This part closes a small quadcopter from below and stands it on the ground. Datum: centre of the motor square, ground at z = 0, nose toward -y.

- Upper frame: seam at z = 10; hull from y = -36.4 to 26.8, 30.4 mm wide. Its arms, 35° from x, are open below, with 2.7 mm between their walls by the motors and 3.8 (front) or 7.2 mm (rear) 20 mm inboard. Pilot holes for 1.4 mm screws at (±10.6, -27.5), (±22.7, -23.7) and (±21.9, 24.8).
- Motors: 6 mm cans at (±30, ±30), lower ends at z = 6.1, wires leaving inward. An upside-down landing pushes one down with 1 N. The motors at (30, -30) and (-30, 30) turn clockwise, seen from above, and their arms are marked underneath.
- Battery pack: 22.9 mm wide, underside at z = 2.75, y = -10 to 27.5. It slides out rearward by hand and must stay in during flight. Its underside has a window 8.4 mm wide, y = 19.05 to 21.5.
- Nose: 21.6 mm wide, y = -37 to -30.5, lower edge at z = 8.7, with a chin 14.6 x 11 mm centred at z = 8.8.
- Wi-Fi board: 15 x 12 mm, centred at (0, -21.9), its parts hanging down to z = 7.1. It gives off 0.6 W and needs air from below.
- Propeller guards: one is pushed up over each foot from below and ends at z = 9.1. Its root leaves a 9.1 mm round opening about the motor's axis, with a slot 3.4 mm wide that reaches 5.15 mm outward from the axis.

We need 200,000 a year.

The part has to carry four motors and a sliding battery at very little mass, so it is one ABS injection moulding with floors of 0.95 mm and walls of about 1 mm. It draws straight down from the seam.

Each foot is a cup that slips over the can with 0.06 mm of play. Three ribs bear on the can's end; the inner side has none, so the wires can turn up into the arm. A screw pad beside each cup takes the 1 N. At 9.6 mm of lever that gives about 23 MPa across the screw hole in the 0.95 mm pad, which ABS stands.

The battery runs between two low guides to a pair of stops. A tongue 9 mm wide, cut free in the floor, carries a 0.85 mm bump that clicks into the pack's window. Pressed flat, it strains 1.5 x 0.95 x 0.85 / 10² = 1.2% at its root. Large openings under the cell save mass. The bow is notched for the nose and chin.

The part in build123d (millimetres):

```python
"""Lower frame."""

import functools
import math
from itertools import accumulate
from build123d import *

MOTOR_XY = 30                    # motor axes on a 60 square, 85 across the diagonal
ARM_ANGLE = 35                   # arms and guards, from the x axis
SEAM = 10                        # between the upper and the lower frame
WALL, STOUT = 0.95, 1            # floors and roofs; upright walls and ribs
DRAFT, SHUT_OFF = 1, 3.5         # walls; the edges of slots and notches, where the mould's halves shut on each other
PLAY = 0.1
LEAD_IN = 0.3
CORNERS = [(-1, -1), (1, -1), (1, 1), (-1, 1)]
HULL_PLAN = [(0, -36.4), (5, -36.4), (9, -36.3), (11.5, -35.4), (13.4, -32.5), (14.5, -28.3), (15.2, -23), (15.2, -17), (14.8, -10), (14.2, -2),
             (13.9, 6), (14.3, 13), (14.4, 19), (14.2, 23), (13.7, 25.3), (12.3, 26.5), (9.5, 26.8), (5, 26.8), (0, 26.8)]    # tail
BELLY, BILGE, BOW_RAKE, BOW_START = 1.8, 1.7, 5.8, -10
FRONT_ARM = [(-3.6, 2.3, 18.6, 1.4, 19.4), (-22, 2.9, 19.2, 1.8, 20.1)]
REAR_ARM = [(-3.6, 2.3, 19.1, 1.9, 19.4), (-33, 6.3, 16.6, 5, 21.3)]
ARM_FLOOR_T, ARM_FLOOR_DROP = STOUT, 0.6
FRONT_FLOOR_U, REAR_FLOOR_U = -21, -25          # where the floors enter the belly
KEEL_H = 2.6                                    # under each rear floor, at the belly
DIMPLE_D = 1.4
DIMPLE_H = 0.15
DIMPLE_U = -15
CAN_D = 6
CAN_Z = 6.1
FLARE_R = 4.45
CUP_PLAY = 0.06
SLOT_W = 0.9
SLOT_ANGLES = (60, 120, 240, 300)
FOOT_SLOT_Z = 7.5
CUP_Z, CUP_R, FOOT_D = 3, 4, 3.4
CUP_RIB_U, CUP_RIB_HALF = 5.05, 1.6
GUSSET, GUSSET_HALF = [(-8.4, SEAM), (-6, 5.4), (-2.8, CUP_Z)], 2.2
NOSE_Y = -37
NOSE_BACK = -30.5
NOSE_HALF = 10.8
NOSE_Z = 8.7
LENS_Z = 8.8
RING_D = 8.5
CHIN = [(-35.3, 4.7, 4.4), (-34.4, 6.1, 5), (-33.2, 6.9, 5.3), (-31.8, 7.2, 5.45), (-30.4, 7.3, 5.5)]    # (y, half width, half height)
CELL_W = 20.5
CELL_PLAY = 0.15
PACK_WALL = 1.05
PACK_Y = -10
PACK_W = CELL_W + 2 * (CELL_PLAY + PACK_WALL)
BAY_PLAY = 0.15
BAY_HALF = PACK_W / 2 + BAY_PLAY
CATCH_Y, CATCH_ROOT, CATCH_W, CATCH_H = 20, 10, 9, 0.85
STOP_X, STOP_L, STOP_H, GUIDE_H = 9.2, 3, 3, 1.8
VENT_Y, VENT_W, VENT_L, SIDE_VENT_AT, SIDE_VENT_W = -0.2, 18, 15, (8.4, 17), 3
MOTOR_LEAD_D = 0.5
WIFI_Y = -21.9
GRILLE_PITCH, GRILLE_SLOTS, GRILLE_L, GRILLE_W = 3, 5, 4.4, 1.2
HEAD_D = 2.7
CLEAR_D = 1.6
FRONT_SCREW, FRONT_SEAT = (10.6, -27.5), SEAM - STOUT
POD_SCREW_U = -9.6
POD_BOSS_D = 2.8
POD_SEAT = SEAM - WALL
LEAD_SLIT, LEAD_Z = 2 * MOTOR_LEAD_D, 14    # in the upper frame's arms: the slit between the boss for the screw beside a pod and the arm's wall, and the height at which it grips the motor's two wires
ON_FLOOR = (Align.CENTER, Align.CENTER, Align.MIN)


def slope(height, angle=DRAFT):
    return height * math.tan(math.radians(angle))


def both_sides(half):
    """A closed outline from its half, mirrored in the first coordinate."""
    return [*half, *((-a, b) for a, b in reversed(half))]


def both_flanks(half):
    """A closed outline from its half, mirrored in the second coordinate."""
    return [*((a, -b) for a, b in half), *reversed(half)]


def pod_place(sx, sy):
    """A motor's axis on the floor, with x pointing outward along its arm."""
    return Location((sx * MOTOR_XY, sy * MOTOR_XY, 0), (0, 0, math.degrees(math.atan2(sy * math.sin(math.radians(ARM_ANGLE)), sx * math.cos(math.radians(ARM_ANGLE))))))


PODS = [pod_place(*corner) for corner in CORNERS]
FRONT_SCREWS = [(side * FRONT_SCREW[0], FRONT_SCREW[1]) for side in (-1, 1)]
ARMS = [(pod_place(sx, sy), FRONT_ARM if sy < 0 else REAR_ARM, sx) for sx, sy in CORNERS]    # sx points across the arm to its tail side


def turned(profile):
    """A solid of revolution about z from (radius, height) corners."""
    with BuildPart() as part:
        with BuildSketch(Plane.XZ):
            Polygon(*profile, align=None)
        revolve(axis=Axis.Z)
    return part.part


def drafted(corners, z0, z1, angle=DRAFT, radius=0):
    """A prism from a plan at z0 that narrows on its way to z1."""
    area = sum(a[0] * b[1] - a[1] * b[0] for a, b in zip(corners, [*corners[1:], corners[0]]))
    ring = [Vector(corner) for corner in (corners if area > 0 else corners[::-1])]
    inward = [Vector(0, 0, 1).cross(b - a).normalized() for a, b in zip(ring, [*ring[1:], ring[0]])]
    mitres = [(a + b) / (1 + a.dot(b)) for a, b in zip([inward[-1], *inward], inward)]
    with BuildPart() as part:
        for z, inset in ((z0, 0), (z1, slope(abs(z1 - z0), angle))):
            with BuildSketch(Plane.XY.offset(z)) as plan:
                Polygon(*(corner + mitre * inset for corner, mitre in zip(ring, mitres)), align=None)
                if radius:
                    fillet(plan.vertices(), radius - inset)
        loft(ruled=True)
    return part.part


def oblong(x0, x1, y0, y1):
    return [(x0, y0), (x1, y0), (x1, y1), (x0, y1)]


def slab(profile, half, plane=Plane.XZ):
    """A profile drawn out to both sides of its plane."""
    with BuildPart() as part:
        with BuildSketch(plane):
            Polygon(*profile, align=None)
        extrude(amount=half, both=True)
    return part.part


def post(d, z0, z1, angle=DRAFT):
    """A round boss of diameter d at its free end z1, thicker at its root z0."""
    return turned([(0, z0), (d / 2 + slope(abs(z1 - z0), angle), z0), (d / 2, z1), (0, z1)])


def normals(plan):
    """Outward normals of a half plan."""
    ring = [(-plan[1][0], plan[1][1]), *plan, (-plan[-2][0], plan[-2][1])]
    ways = [(Vector(b) - Vector(a)).normalized() + (Vector(c) - Vector(b)).normalized() for a, b, c in zip(ring, ring[1:], ring[2:])]
    return [Vector(way.Y, -way.X).normalized() for way in ways]


def contour(plan, points):
    """A smooth closed level line through the moved points of a half plan."""
    run = [0, *accumulate(math.dist(a, b) for a, b in zip(plan, plan[1:]))]
    right = Edge.make_spline(points, [Vector(1, 0), Vector(-1, 0)], parameters=run, scale=False)
    return Wire([right, right.mirror(Plane.YZ)])


def hull(end, rounding, rake, wall, flank):
    """The hull from the seam to the level end. With a wall: the room inside, which runs past the seam."""
    height, steps = abs(end - SEAM), 8
    first, last = (-1 / height, 1 - wall / height) if wall else (0, 1)
    levels = []
    for t in (first + (last - first) * k / steps for k in range(steps + 1)):
        points = []
        for (x, y), normal in zip(HULL_PLAN, normals(HULL_PLAN)):
            bow = rake * max((y - BOW_START) / (HULL_PLAN[0][1] - BOW_START), 0) ** 2 * (1 + 0.6 * min(x / NOSE_HALF, 1) ** 2)
            lean = slope(1) + (4 * rounding * t ** 3 - bow * normal.Y) / height
            inset = slope(height * t) + rounding * t ** 4 + flank * math.hypot(1, lean)
            points.append(Vector(x, y + bow * t, SEAM + (end - SEAM) * t) - normal * inset)
        levels.append(contour(HULL_PLAN, points))
    return Solid.make_loft(levels)


@functools.cache
def belly(wall=0):
    return hull(BELLY, BILGE, BOW_RAKE, wall, wall * STOUT / WALL)


def arm_row(rows, u):
    share = (u - rows[0][0]) / (rows[1][0] - rows[0][0])
    return [a + (b - a) * share for a, b in zip(*rows)]


def arm_inside(rows, u, z=SEAM):
    """Half the width between an arm's walls."""
    return arm_row(rows, u)[1] - WALL - slope(z - SEAM)


def pod_screw(rows, side):
    """Where the screw beside a pod stands in its arm: off the middle, so that the leads pass."""
    return POD_SCREW_U, side * (LEAD_SLIT + POD_BOSS_D / 2 + slope(LEAD_Z - SEAM, 0.6) - arm_inside(rows, POD_SCREW_U, LEAD_Z))


def pod_slots(z_end, z_open, inner, radius):
    """Four slots in the cup that show the can. Each widens and deepens toward its open end."""
    with BuildPart() as slots:
        with BuildSketch(Plane.YZ.offset(inner)) as slot:
            flare = slope(abs(z_open - z_end), SHUT_OFF)
            Polygon(*both_sides([(SLOT_W / 2, z_end), (SLOT_W / 2 + flare, z_open)]), align=None)
            fillet([v for v in slot.vertices() if abs(v.Y - z_end) < 0.01], radius)
        blade = extrude(amount=FLARE_R + 0.3 - inner, mode=Mode.PRIVATE) & slab([(CAN_D / 2 - 0.1, z_end), (inner, z_open), (FLARE_R + 1, z_open), (FLARE_R + 1, z_end)], SLOT_W)
        for angle in SLOT_ANGLES:
            add(blade.rotate(Axis.Z, angle))
    return slots.part


def foot_slots():
    return pod_slots(FOOT_SLOT_Z, CUP_Z - 1, CAN_D / 2 - 0.8, 0.2)


def bay_mouth(z0, z1, key=0):
    """The battery's way through the tail, wider at the seam. A key would widen it on one side; this part has none."""
    half = BAY_HALF + slope(abs(z1 - z0), SHUT_OFF)
    return drafted(oblong(-half, half + key, 21, 31), z0, z1, SHUT_OFF)


def gusset_room(wall):
    """Lets the motor's leads turn up from the foot into the arm."""
    (u0, z0), (u1, z1), (u2, z2) = GUSSET
    profile = [(u0 + wall * 1.15 - 0.55, z0 + 1), (u1 + wall * 0.75, z1 + wall * 0.7), (u2 + wall * 0.3, z2 + wall), (-1, z2 + wall), (-1, z0 + 1)]
    return slab(profile, 3) & drafted(oblong(-12, 0, wall - GUSSET_HALF, GUSSET_HALF - wall), SEAM + 1, CUP_Z - 1, 0.6)


@functools.cache
def pod_foot():
    """Outside of the lower pod: cup, landing foot, gusset and outer rib."""
    with BuildPart() as cup:
        with BuildSketch(Plane.XZ) as section:
            Polygon((0, 0), (FOOT_D / 2 - 0.1, 0), (FOOT_D / 2, CUP_Z), (CUP_R, CUP_Z), (FLARE_R, SEAM), (0, SEAM), align=None)
            fillet([v for v in section.vertices() if v.Y < CUP_Z + 0.1 and abs(v.X - FOOT_D / 2) > 0.05 and v.X > 1], 1.2)
        revolve(axis=Axis.Z)
        add(slab([*GUSSET[:2], (GUSSET[2][0], CUP_Z + 0.1), (-1, CUP_Z + 0.1), (-1, SEAM)], 3) & drafted(oblong(-12, 0, -GUSSET_HALF, GUSSET_HALF), SEAM, CUP_Z - 1, 0.6))
        add(slab([(2, SEAM), (2, CUP_Z + 0.2), (CUP_RIB_U - 0.5, CUP_Z + 0.2), (CUP_RIB_U - 0.1, CUP_Z + 2.2), (CUP_RIB_U, SEAM)], 3) & drafted(oblong(1, 7, -CUP_RIB_HALF, CUP_RIB_HALF), SEAM, CUP_Z - 1))
    return cup.part


def cup_room():
    """Slips over the can's lower end; three ribs under its rim hold it up against a lip in the upper frame and keep the leads free."""
    slip, floor = (CAN_D + CUP_PLAY) / 2, CUP_Z + WALL
    with BuildPart() as room:
        add(turned([(0, 1.2), (0.65, 1.2), (0.75, floor), (slip - 0.75, floor), (slip - 0.12, floor + 0.8), (slip, CAN_Z), (slip + 0.05, SEAM - LEAD_IN), (slip + 0.05 + LEAD_IN, SEAM), (slip + 0.05 + LEAD_IN, SEAM + 1), (0, SEAM + 1)]))
        with PolarLocations(0, 3, start_angle=-90, angular_range=270):
            add(drafted(oblong(2.1, 4, -0.6, 0.6), CUP_Z, CAN_Z, 2), mode=Mode.SUBTRACT)
    return room.part


def arm_floor(rows, root, side):
    """The strip that closes an arm; it lies between the arm's walls, and ends in the pad that is screwed up beside the pod."""
    (u, w), low = pod_screw(rows, side), SEAM - ARM_FLOOR_DROP
    end, pad = u - POD_BOSS_D / 2 - 2 * PLAY, HEAD_D / 2 + 0.4
    with BuildPart() as floor:
        add(drafted(both_flanks([(at, arm_inside(rows, at) - PLAY) for at in (root, end)]), low, low + ARM_FLOOR_T, 0))
        chamfer(floor.edges().group_by(Axis.Z)[-1].sort_by(SortBy.LENGTH)[-2:], LEAD_IN)
        with BuildSketch(Plane.XY.offset(POD_SEAT)):
            Polygon(*both_flanks([(at, arm_inside(rows, at) + 0.05) for at in (end - STOUT, GUSSET[0][0] + 1)]), align=None)
            with Locations((u, w)):
                Circle(pad)
        extrude(amount=SEAM - POD_SEAT)
        if rows is REAR_ARM:
            keel = slab([(end, low + 0.1), (end, POD_SEAT + 0.05), (root + 4, low - KEEL_H), (root + 4, low + 0.1)], STOUT)
            add(keel & drafted(oblong(root, 0, -STOUT / 2, STOUT / 2), SEAM, BELLY, 0.6))
    return floor.part


def dimple(z):
    """Marks what turns clockwise, on an underside at height z."""
    return post(DIMPLE_D - 0.3, z - 0.3, z + DIMPLE_H, 45)


@functools.cache
def chin(grow=0):
    """The bulge round the lens."""
    rows = CHIN if grow >= 0 else CHIN[2:]
    return Solid.make_loft([Wire.make_ellipse(wide + grow, high + grow, Plane((0, y + (row is rows[-1]) * (grow < 0), LENS_Z), (1, 0, 0), (0, -1, 0))) for row in rows for y, wide, high in [row]])


def nose_seat(grow=PLAY):
    """The notch in the lower frame's bow that takes the nose and its chin."""
    with BuildPart() as seat:
        add(chin(grow))
        add(along_y(post(RING_D + 2 * grow, CHIN[1][0], NOSE_Y), z=LENS_Z))
        add(slab(both_sides([(NOSE_HALF + grow, NOSE_Z), (NOSE_HALF + grow + slope(SEAM + 6 - NOSE_Z, SHUT_OFF), SEAM + 6)]), 5, Plane.XZ.offset(5 - NOSE_BACK)))
    return seat.part


def screw_pocket():
    pocket = HEAD_D / 2 + 0.15
    return turned([(0, BELLY - 1), (pocket + slope(FRONT_SEAT - BELLY + 1, 0.6), BELLY - 1), (pocket, FRONT_SEAT), (CLEAR_D / 2, FRONT_SEAT), (CLEAR_D / 2, SEAM + 1), (0, SEAM + 1)])


def along_y(shape, x=0, z=0):
    """Lays a shape that was turned about z along y."""
    return Location((x, 0, z), (-90, 0, 0)) * shape


floor = BELLY + WALL
with BuildPart() as frame:
    # Skin: belly, arm floors and feet
    add(belly())
    for pod, rows, side in ARMS:
        add(pod * arm_floor(rows, FRONT_FLOOR_U if rows is FRONT_ARM else REAR_FLOOR_U, side))
    for pod, rows, side in ARMS[1::2]:
        add(pod * Pos(DIMPLE_U, side * (arm_inside(rows, DIMPLE_U) - DIMPLE_D) * (rows is REAR_ARM)) * dimple(SEAM - ARM_FLOOR_DROP), mode=Mode.SUBTRACT)
    with Locations(*PODS):
        add(pod_foot())
    # Hollow
    add(belly(WALL), mode=Mode.SUBTRACT)
    with Locations(*PODS):
        add(cup_room(), mode=Mode.SUBTRACT)
        add(gusset_room(WALL), mode=Mode.SUBTRACT)
        add(foot_slots(), mode=Mode.SUBTRACT)
    # A guide along each side of the battery, its two stops, and the screw towers
    inside = [drafted(oblong(side * (BAY_HALF - 0.08), side * 17, PACK_Y, HULL_PLAN[-1][1]), BELLY, floor + GUIDE_H) for side in (-1, 1)]
    inside += [Pos(*at) * post(HEAD_D + 0.4 + 2 * STOUT, BELLY, SEAM, 0.6) for at in FRONT_SCREWS]
    for piece in inside:
        add(piece & belly(WALL / 2))
    for side in (-1, 1):
        add(drafted(oblong(side * STOP_X - 0.6, side * STOP_X + 0.6, PACK_Y - STOP_L, PACK_Y), floor, floor + STOP_H, 0))
    add(nose_seat(), mode=Mode.SUBTRACT)
    add(bay_mouth(SEAM + 0.5, floor), mode=Mode.SUBTRACT)
    # Screw holes
    with Locations(*FRONT_SCREWS):
        add(screw_pocket(), mode=Mode.SUBTRACT)
    with Locations(*(pod * Pos(*pod_screw(rows, side), POD_SEAT) for pod, rows, side in ARMS)):
        Cylinder(CLEAR_D / 2, 2, align=ON_FLOOR, mode=Mode.SUBTRACT)
    # Vents under the Wi-Fi board and the cell, and the sprung tongue whose bump holds the battery in
    with BuildSketch(Plane.XY.offset(BELLY - 0.1)):
        with Locations((0, WIFI_Y + 1.5)), GridLocations(GRILLE_PITCH, 0, GRILLE_SLOTS, 1):
            SlotOverall(GRILLE_L, GRILLE_W, rotation=90)
        with Locations((0, VENT_Y)):
            RectangleRounded(VENT_W, VENT_L, 2)
        with Locations((0, SIDE_VENT_AT[1])), GridLocations(2 * SIDE_VENT_AT[0], 0, 2, 1):
            SlotOverall(VENT_L, SIDE_VENT_W, rotation=90)
        Polygon(*oblong(-CATCH_W / 2 - 1, CATCH_W / 2 + 1, CATCH_ROOT, CATCH_Y + 2.5), align=None)
        Polygon(*oblong(-CATCH_W / 2, CATCH_W / 2, CATCH_ROOT, CATCH_Y + 1.5), align=None, mode=Mode.SUBTRACT)
    extrude(amount=WALL + 0.2, mode=Mode.SUBTRACT)
    add(slab([(CATCH_Y - 0.9, floor), (CATCH_Y + 1.3, floor), (CATCH_Y + 0.15, floor + CATCH_H), (CATCH_Y - 0.9 + slope(CATCH_H, 35), floor + CATCH_H)], CATCH_W / 2 - 0.5, Plane.YZ))

result = frame.part
```
